A child-like robot wears a hard vest over its chest, and this is the front of it. Heights count from the shoulder axis, other sizes from the body's centre. The white body beneath has a rounded section: 98 mm below the axis it reaches 105 mm forward and 95 mm to each side; 48 mm below, 98 and 84 mm; 13 mm below, 89 and 81 mm. A fixed ring, 76 mm across, surrounds the shoulder axis on each side. A collar's lower edge lies 14 mm below the axis in the middle and rises to 33 mm above it, 92 mm out. The vest's back meets this piece 4 mm ahead of the axis and brings 2.9 mm tapping screws, 70 mm to each side, 46 and 77 mm below; the body has 10.6 mm openings there. Between them the body is open in front, 100 mm wide, from 31 to 90 mm below the axis, so nothing backs the vest there. Children tug at it; 20 a year.

Nothing on the children's side should show a screw, so the front is held from behind. Four 10 mm bosses run back through the body's 10.6 mm openings to the joint plane. Each has a 2.3 mm hole, 11 mm deep, for a tapping screw.

The piece is a doubly curved shell, sintered in PA12, sanded and painted. It follows the body with 0.5 mm of air, so that paint and print scatter don't make it bind. In front, 48 mm below the shoulder axis, it is 2.5 mm thick.

Armholes of 78 mm leave 1 mm round the shoulder rings. The upper edge follows the collar with a 0.6 mm seam. The hem is a shallow curve, 100 mm below the axis in the middle and higher at the sides.

CAD program (FreeCAD, mm):

```python
"""Vest front. z counts from the floor, with the shoulder axis at 553; x and y count from the body's centre, and the front is -y."""

import math
import FreeCAD as App
import Part
from FreeCAD import Vector

SHOULDER_Z = 553
SEAM = 0.6
TORSO = [(372, -130, 80, 110, 2, -22), (410, -117, 75, 104, 2, -18), (455, -105, 71, 95, 2.2, -10), (505, -98, 71, 84, 2.4, -8), (540, -89, 71, 81, 2.6, -8),
         (562, -74, 69, 80, 2.7, -8), (580, -58, 63, 77, 2.7, -8), (590, -46, 54, 63, 2.4, -5), (598.5, -33, 36, 34, 2, 0)]
VEST = [(446, -111, 75, 101, 2.2, -10), (470, -106, 74, 96, 2.25, -10), (505, -101, 74, 87.5, 2.4, -8), (540, -92, 74, 84, 2.6, -8),
        (562, -78, 72, 83, 2.7, -8), (584, -60, 67, 81, 2.7, -8), (598, -48, 61, 71, 2.5, -4), (612, -36, 52, 54, 2.2, 2)]
VEST_HEM = [(0, 453), (28, 453.5), (52, 457), (76, 464), (104, 472)]  # (x, z)
COLLAR_EDGE = [(0, 539), (30, 543), (56, 552), (76, 566), (92, 586)]  # (x, z)
VEST_SPLIT = -4
PILOT = {2.2: 1.7, 2.9: 2.3}  # for thread-forming screws in nylon
VEST_SCREWS = [(s * 70, z) for s in (1, -1) for z in (476, 507)]
ARMHOLE_D = 78
X, Y = Vector(1, 0, 0), Vector(0, 1, 0)
FAR = 900


def closed(*runs):
    """A face from runs of points: each run is a spline (a line, if of two points), and lines join the runs."""
    edges = []
    for run, following in zip(runs, (*runs[1:], runs[0])):
        if len(run) > 2:
            curve = Part.BSplineCurve()
            curve.interpolate(run)
            edges.append(curve.toShape())
        else:
            edges.append(Part.LineSegment(*run).toShape())
        if (run[-1] - following[0]).Length > 1e-6:
            edges.append(Part.LineSegment(run[-1], following[0]).toShape())
    return Part.Face(Part.Wire(edges))


def xz(points, y=0):
    return [Vector(x, y, z) for x, z in points]


def both_ways(points):
    """A run of (x, z) from the middle outward, completed to the other side."""
    return [(-x, z) for x, z in points[:0:-1]] + list(points)


def smooth(points, start, end):
    """A cubic spline through the points at unit steps of its parameter, with the given derivatives at its ends."""
    last = len(points) - 1
    slopes = [start, *((b - a) * 0.5 for a, b in zip(points, points[2:])), end]
    for _ in range(40):  # settles the slopes at which the curvature is continuous
        for i in range(1, last):
            slopes[i] = ((points[i + 1] - points[i - 1]) * 3 - slopes[i - 1] - slopes[i + 1]) * 0.25
    inner = [points[i] * 2 - points[i + 1] + (slopes[i] * 2 + slopes[i + 1]) * (1 / 3) for i in range(1, last)]
    poles = [points[0], points[0] + start * (1 / 3), *inner, points[-1] - end * (1 / 3), points[-1]]
    curve = Part.BSplineCurve()
    curve.buildFromPolesMultsKnots(poles, [4] + [1] * (last - 1) + [4], [float(i) for i in range(last + 1)], False, 3)
    return curve.toShape()


def section(z, front, back, half, n, mid):
    """A level outline: n = 2 is an ellipse, 3 is full."""
    fine = []
    for t in (k * math.pi / 400 for k in range(401)):
        across, along = abs(math.sin(t)) ** (2 / n), abs(math.cos(t)) ** (2 / n)
        fine.append(Vector(half * across, mid + along * ((front if t < math.pi / 2 else back) - mid), z))
    run = [0]
    for a, b in zip(fine, fine[1:]):
        run.append(run[-1] + (b - a).Length)
    points = [Vector(0, front, z)]
    for k in range(1, 12):
        s = run[-1] * k / 12
        i = max(j for j, r in enumerate(run) if r <= s)
        points.append(fine[i] + (fine[i + 1] - fine[i]) * ((s - run[i]) / (run[i + 1] - run[i])))
    points.append(Vector(0, back, z))
    side = smooth(points, X * (run[-1] / 12), X * (-run[-1] / 12))
    return Part.Wire([side, side.mirror(Vector(0, 0, 0), X)])


def even(rows, count=18):
    """Rows at even steps, on curves that pass through the given ones and never overshoot them."""
    steps = [math.hypot(b[0] - a[0], max(abs(v - u) for u, v in zip(a[1:4], b[1:4]))) for a, b in zip(rows, rows[1:])]
    rates = [[(v - u) / h for u, v in zip(a, b)] for a, b, h in zip(rows, rows[1:], steps)]
    slopes = [rates[0], *([2 * p * q / (p + q) if p * q > 0 else 0 for p, q in zip(a, b)] for a, b in zip(rates, rates[1:])), rates[-1]]
    out = []
    for i in range(count):
        s, k = i * sum(steps) / (count - 1), 0
        while k < len(steps) - 1 and s > steps[k]:
            s, k = s - steps[k], k + 1
        t, h = s / steps[k], steps[k]
        out.append([(1 + 2 * t) * (1 - t) ** 2 * a + t * (1 - t) ** 2 * h * p + t * t * (3 - 2 * t) * b + t * t * (t - 1) * h * q
                    for a, b, p, q in zip(rows[k], rows[k + 1], slopes[k], slopes[k + 1])])
    return out


def lofted(rows, wall=0):
    """A smooth body along z through the rows; with a wall, the room inside it."""
    rows, moved = even(rows), []
    for k, (z, front, back, half, n, mid) in enumerate(rows):
        a, b = rows[max(k - 1, 0)], rows[min(k + 1, len(rows) - 1)]
        flares = [way * (b[i] - a[i]) / (b[0] - a[0]) for i, way in ((1, -1), (2, 1), (3, 1))]
        rise = wall * math.sin(math.atan(sum(flares) / 3))
        inward = [wall * math.hypot(1, f) - rise * f for f in flares]
        moved.append([z + rise, front + inward[0], back - inward[1], half - inward[2], n, mid])
    return Part.makeLoft([section(*row) for row in moved], True, False, False, 8)


def pilots(places, size, depth):
    return [Part.makeCylinder(PILOT[size] / 2, depth, place, -Y) for place in places]


def pegs(places, d, low, high):
    return [Part.makeCylinder(d / 2, high - low, place + Y * low, Y) for place in places]


def over_collar_edge(lift=0):
    left, right = xz(COLLAR_EDGE, -150), xz([(-x, z) for x, z in COLLAR_EDGE[::-1]], -150)
    face = closed(right, left, xz([(COLLAR_EDGE[-1][0], FAR), (-COLLAR_EDGE[-1][0], FAR)], -150))
    return face.extrude(Y * 300).translated(Vector(0, 0, lift))


def armholes(d):
    return Part.makeCylinder(d / 2, 2 * FAR, Vector(-FAR, 0, SHOULDER_Z), X)


def vest_shell():
    hem = closed(xz(both_ways(VEST_HEM), -150), xz([(VEST_HEM[-1][0], 0), (-VEST_HEM[-1][0], 0)], -150)).extrude(Y * 300)
    return lofted(VEST).cut(hem).cut(over_collar_edge(-SEAM)).cut(armholes(ARMHOLE_D))


VEST_PLACES = [Vector(x, VEST_SPLIT, z) for x, z in VEST_SCREWS]

vest = vest_shell()
vest = vest.cut(lofted(TORSO, -0.5).cut(pegs(VEST_PLACES, 10, -120, 120)))
vest = vest.common(Part.makeBox(2 * FAR, FAR + VEST_SPLIT, 2 * FAR, Vector(-FAR, -FAR, -FAR)))
vest = vest.cut(pilots(VEST_PLACES, 2.9, 11))

result = vest
Part.show(result)
```
